Patients and therapists touch the right hip of this walking robot, so its drive needs an outer cover; 50 a year, wiped with disinfectant. Take the hip axis and the drive's inner face as datum. The drive leans 33° back and reaches 65.3 mm outward; nothing may pass 80 mm. An inner pan meets the cover at 8 mm; its walls close the cover's openings below the lever up to 30.4 mm, below the cable loop up to 42.5 mm and below the frame arm up to 25.1 mm. Four 2.9 mm screws come from the inner side at (±37, 62) and (±35, 102), measured along the leaning drive. A lever 41 mm wide, between 30.8 and 37.8 mm out, swings from 20° back to 110° forward with 1° of overrun. A frame arm 46 mm high, its outer face at 40.5 mm, enters from the rear 140 mm above the axis. A 6 mm cable enters at the rear, and its loop leaves the drive's rear flank. A status light must show in front. Two plugs, 12.2 × 40.2 and 12.2 × 18.2 mm, are glued into the outer face, centred 111 and 56 mm behind the axis and 136 and 127 mm above it. The cover must come off with the cables plugged in.

One skin has to close round a leaning drive and a level arm. Printing it in PA12 gives that double-curved shape, its bosses and its openings without a tool for 50 a year; paint gives a surface that can be wiped.

The wall is 2.2 mm and the crown stands 68 mm out, which leaves 0.5 mm over the drive. Except at the rear, where the arm enters, the edge rolls in over a shoulder 18.8 mm across and 28 high (an ellipse of 21 by 28 that stops at 84°), so nothing sharp meets a hand.

The lever's gap is cut as the fan that it sweeps, with 1.5 mm beside it and 0.4 mm above. Below the lever it runs open to the seam, so the shell lifts off over the lever; the pan's wall closes it against fingers. Both cable slots are 9 mm wide. One runs open to the seam and the other to the arm's opening, so the shell lifts off without unplugging.

Four bosses 7 mm across take the screws and are webbed to the wall. A small seat in the front flank holds the light's window, and a bed 1 mm deep in the crown takes a trim plate. Two openings through the crown take the plugs, with 0.1 mm all round for the glue.

CAD program (CadQuery, mm):

```python
"""Hip shell right."""

import math
import cadquery as cq

HIP_SLOPE = 33
HIP_RANGE = (-20, 110)
FLANGE_Z = 5
LEVER_Z = 30.8
LEVER_T = 7
LEVER_W = 41
LEVER_PLAY = 0.4
OVERRUN = 1
SHELL_SCREWS = [(37, 62), (-37, 62), (35, 102), (-35, 102)]
SLIDER_T = 15
SLIDER_Z = 25.5
WALL, CROWN_Z, SEAM_Z = 2.2, 68, 8
DRIVE_SHOULDER = (21, 28)
INSET_W = 40
INSET_SPAN = 66
INSET_SUNK = 1
LIGHT = (24, 3.4, 1.5)
LIGHT_Y = 30
LIGHT_Z = 24
PILOT, BOSS_D = 2.4, 7  # for the covers' screws
BAR_Y = 140
BAR_H = 46
HIP_REAR = -121


def turned(x, y, angle):
    c, s = math.cos(math.radians(angle)), math.sin(math.radians(angle))
    return x * c - y * s, x * s + y * c


def tilted(part):
    """A part drawn upright, turned to the hip's slope."""
    return part.rotate((0, 0, 0), (0, 0, 1), HIP_SLOPE)


def outline(corners, z):
    """A wire at height z through corners (x, y, radius)."""
    arcs = []
    for before, here, after in zip(corners[-1:] + corners[:-1], corners, corners[1:] + corners[:1]):
        at, r = cq.Vector(*here[:2]), here[2]
        back, on = (cq.Vector(*before[:2]) - at).normalized(), (cq.Vector(*after[:2]) - at).normalized()
        half = math.acos(max(-1, back.dot(on))) / 2
        arcs.append((at + back * (r / math.tan(half)), at + (back + on).normalized() * (r / math.sin(half) - r), at + on * (r / math.tan(half))))
    path = cq.Workplane(origin=(0, 0, z)).moveTo(arcs[0][0].x, arcs[0][0].y)
    for k, (start, middle, end) in enumerate(arcs):
        if k:
            path = path.lineTo(start.x, start.y)
        path = path.threePointArc((middle.x, middle.y), (end.x, end.y))
    return path.close().val()


def shifted(corners, by):
    """Corners moved to the left of their way; by is one distance for each side."""
    moved = []
    ways = [(cq.Vector(*b[:2]) - cq.Vector(*a[:2])).normalized() for a, b in zip(corners, corners[1:] + corners[:1])]
    for k, (x, y, r) in enumerate(corners):
        u, v, du, dv = ways[k - 1], ways[k], by[k - 1], by[k]
        turn = u.cross(v).z
        step = (v * du - u * dv) * (1 / turn)
        moved.append((x + step.x, y + step.y, max(r - math.copysign(1, turn) * min(du, dv), 1)))
    return moved


def slot(work, a, b, width, depth):
    """A slot's body, its round ends centred on a and b."""
    length, angle = math.dist(a, b), math.degrees(math.atan2(b[1] - a[1], b[0] - a[0]))
    return work.center((a[0] + b[0]) / 2, (a[1] + b[1]) / 2).slot2D(length + width, width, angle).extrude(depth)


def pillow(corners, z0, z1, shoulder, wall=0, rolls={}):
    """A cover's body: the outline rises from z0 and rolls in over an elliptic shoulder to a flat crown at z1. Sides listed in rolls roll in so many times as far; with wall, the room inside."""
    across, high = shoulder[0] - wall, shoulder[1] - wall
    foot, sections = z1 - wall - high, []
    steps = max(round(abs(foot - z0) / 7), 1)
    levels = [(0, z0 + (foot - z0) * k / steps) for k in range(steps)] + [(1 - math.cos(math.radians(a)), foot + high * math.sin(math.radians(a))) for a in range(0, 85, 14)]
    for part, z in levels[:-1] + [(levels[-1][0], z1 - wall)]:
        sections.append(outline(shifted(corners, [wall + across * part * rolls.get(k, 1) for k in range(len(corners))]), z))
    return cq.Workplane(obj=cq.Solid.makeLoft(sections))


HIP_SKIN = [(*turned(39.2, -41, HIP_SLOPE), 37.5), (*turned(44.5, 58, HIP_SLOPE), 300), (*turned(43.5, 104, HIP_SLOPE), 40), (-33, 170, 27), (HIP_REAR, 172, 9),
            (HIP_REAR, 84, 7), (*turned(-43.5, 108, HIP_SLOPE), 12), (*turned(-44.5, 58, HIP_SLOPE), 300), (*turned(-39.2, -41, HIP_SLOPE), 37.5)]
HIP_LATCH, HIP_WINDOW = (-111, 136), (-56, 127)
LOOP_OUT = (72, 47)  # where the cable loop leaves a drive (y, z)
LOOP_SLOT, LOOP_W = (LOOP_OUT[0] - 10, LOOP_OUT[0] + 7), 9
LOOM_IN = (97, 47)  # where the loom enters the hip shell (y, z)
FLANK_FOOT = cq.Vector(39.2, -41, 0)
FLANK = cq.Vector(44.5, 58, 0) - FLANK_FOOT
LIGHT_AT = FLANK_FOOT + FLANK * ((LIGHT_Y - FLANK_FOOT.y) / FLANK.y)
LIGHT_PLANE = cq.Plane(origin=(LIGHT_AT.x, LIGHT_AT.y, LIGHT_Z), xDir=(FLANK.x, FLANK.y, 0), normal=(FLANK.y, -FLANK.x, 0))  # on a drive shell's front flank


def sweep_gap(first, last):
    """What the output lever sweeps between two angles from straight down, forward positive."""
    first, last = first - OVERRUN, last + OVERRUN
    side = LEVER_W / 2 + 1.5
    fan = [turned(0, -75, first + (last - first) * k / 6) for k in range(7)]
    return [(0, 0), turned(-side, -20, first), turned(-side, -75, first), *fan[1:-1], turned(side, -75, last), turned(side, -20, last)]


def light_seat():
    """The status light's window."""
    length, width, thick = LIGHT
    rim = cq.Sketch().rect(length + 0.4, width + 0.4).vertices().fillet(1)
    seat = cq.Workplane(LIGHT_PLANE).workplane(offset=-thick).placeSketch(rim).extrude(thick + 1)
    opening = cq.Workplane(LIGHT_PLANE).workplane(offset=-WALL - 1).rect(length - 2, width - 1.6).extrude(WALL + 1)
    return seat.union(opening)


def make_hip_shell_right():
    shell = pillow(HIP_SKIN, SEAM_Z, CROWN_Z, DRIVE_SHOULDER, rolls={4: 0.2})
    shell = shell.cut(pillow(HIP_SKIN, SEAM_Z - 1, CROWN_Z, DRIVE_SHOULDER, WALL, {4: 0.2}))

    # screw bosses, webbed sideways to the wall
    for x, y in SHELL_SCREWS:
        middle = (x + math.copysign(42.4, x)) / 2
        web = cq.Workplane(origin=(middle, y, SEAM_Z)).box(42.4 - abs(x), 5, 14, centered=(True, True, False))
        shell = shell.union(tilted(web))
    screws = cq.Workplane(origin=(0, 0, FLANGE_Z)).pushPoints(SHELL_SCREWS)
    shell = shell.union(tilted(screws.circle(BOSS_D / 2).extrude(17)))
    screws = cq.Workplane(origin=(0, 0, FLANGE_Z)).pushPoints(SHELL_SCREWS)
    shell = shell.cut(tilted(screws.circle(PILOT / 2).extrude(17 - 1.5)))

    shell = shell.cut(cq.Workplane().polyline(sweep_gap(*HIP_RANGE)).close().extrude(LEVER_Z + LEVER_T + LEVER_PLAY))
    shell = shell.cut(tilted(light_seat()))
    shell = shell.cut(
        cq.Workplane(origin=(HIP_REAR - 5, BAR_Y, 0))
        .box(13, BAR_H + 1, SLIDER_Z + SLIDER_T + 0.5, centered=(False, True, False))
    )
    inset = slot(cq.Workplane(origin=(0, 0, CROWN_Z - INSET_SUNK)), (0, 0), (0, INSET_SPAN), INSET_W + 0.4, INSET_SUNK + 2)
    shell = shell.cut(tilted(inset))
    for (x, y), (w, h) in ((HIP_LATCH, (6.2, 20.2)), (HIP_WINDOW, (6.2, 9.2))):
        shell = shell.cut(
            cq.Workplane(origin=(x, y, CROWN_Z - 8))
            .box(2 * w, 2 * h, 10, centered=(True, True, False))
            .edges("|Z").fillet(3)
        )

    # open to the seam, so that the shell lifts off the loop
    for a, b in (((LOOP_SLOT[0], LOOP_OUT[1]), (LOOP_SLOT[1], LOOP_OUT[1])), ((LOOP_SLOT[1], 0), (LOOP_SLOT[1], LOOP_OUT[1]))):
        shell = shell.cut(tilted(slot(cq.Workplane("YZ", origin=(-50, 0, 0)), a, b, LOOP_W, 14)))
    # open to the arm's way, so that the shell lifts off the loom
    return shell.cut(slot(cq.Workplane("YZ", origin=(HIP_REAR - 2, 0, 0)), LOOM_IN, (BAR_Y - BAR_H / 2 + 4, 36), 9, 9))


result = make_hip_shell_right()
```
